A forearm rest slides on a rod inside a fixed tube above a table. One end of the tube sits in a clamp; this part holds the other.
- Tube: 16 mm outside, level, its axis 21 mm above the deck. It must enter by 10 mm and be stopped there, and it goes in endways at assembly.
- Deck: 10 mm aluminium with two M4 threads, 17.5 mm either side of the tube's axis. The screws go in from above.
- Load: 50 N up or down from the tube.
- A padded roll, 25 mm in diameter and parallel to the line of the two screws, swings down beyond this part. At its lowest, pushed by hand to the drive's hard stop, its centre is 20 mm from the part's middle, away from the tube, and 63 mm above the deck. Leave 25 mm for fingers.
- Visible, wiped daily.
- 100 pieces a year.

Seen along the tube, the post is one outline: a foot, a stem and a round collar. It can therefore be milled from 6061-T6 plate in a single contour, 18 mm thick, bevelled at the top in one more cut, and then chromed.

The collar is 22 mm across and leaves 2.9 mm round the 16.2 mm bore. The bore is 10 mm deep and blind; the 8 mm behind it stop the tube and close its end to dirt. The stem is 10 mm wide, and 3.2 mm radii join it to the collar and the foot.

The foot is 46 mm wide and 4 mm thick, with 4.5 mm holes at ±17.5 mm. That puts the screw heads outside the collar, where a key reaches them from above. At worst the tube lifts at the bore's mouth, 9 mm ahead of the screws, and the foot tips on its far edge, 9 mm behind them. With 50 N of lift, each screw then sees 50 x 18 / 9 / 2 = 50 N, which is little for an M4.

The top is 32 mm above the deck. A square far edge would leave 33 - 12.5 = 20.5 mm to the roll and miss the 25 asked by 4.5 mm. That edge therefore has a bevel, 11 mm along the top and 5.5 mm down the far face: it leaves 37.6 - 12.5 = 25.1 mm to the roll, and 1.4 mm of metal above the bore's end.

CAD program (build123d, mm):

```python
"""Guide post."""

from build123d import *

CLEAR = {2: 2.4, 3: 3.4, 4: 4.5, 5: 5.5, 6: 6.6, 8: 9, 10: 11}
GUIDE_H = 21
GUIDE_D = 16
GUIDE_SEAT = 10
FOOT_T = 4
POST_L = 18
POST_COLLAR_D = 22
POST_STEM = 10
POST_FOOT = 46
POST_SCREW = 17.5
POST_BEVEL = (11, 5.5)  # along the top, and down the far face
X = Vector(1, 0, 0)
Z = Vector(0, 0, 1)
UP = (Align.CENTER, Align.CENTER, Align.MIN)
CUT = Mode.SUBTRACT


def facing(point, way, x=None):
    return Plane(point, x_dir=x, z_dir=way).location


def boss(d, points, way, length, mode=Mode.ADD):
    with Locations(*[facing(p, way) for p in points]):
        Cylinder(d / 2, length, align=UP, mode=mode)


def hole(d, points, way, depth):
    boss(d, points, way, depth, CUT)


with BuildPart() as post:
    with BuildSketch(Plane.YZ) as side:
        Rectangle(POST_FOOT, FOOT_T, align=UP[1:])
        Rectangle(POST_STEM, GUIDE_H, align=UP[1:])
        with Locations((0, GUIDE_H)):
            Circle(POST_COLLAR_D / 2)
        fillet([v for v in side.vertices() if abs(v.X) < POST_STEM and 1 < v.Y < GUIDE_H], 3.2)
    extrude(amount=POST_L / 2, both=True)
    bevel = Plane((POST_L / 2, 0, GUIDE_H + POST_COLLAR_D / 2 - POST_BEVEL[1]), z_dir=(POST_BEVEL[1], 0, POST_BEVEL[0]))
    split(bisect_by=bevel, keep=Keep.BOTTOM)  # room for fingers under the roll
    hole(CLEAR[4], [(0, s * POST_SCREW, 0) for s in (-1, 1)], Z, FOOT_T)
    hole(GUIDE_D + 0.2, [(-POST_L / 2, 0, GUIDE_H)], X, GUIDE_SEAT)

result = post.part
```
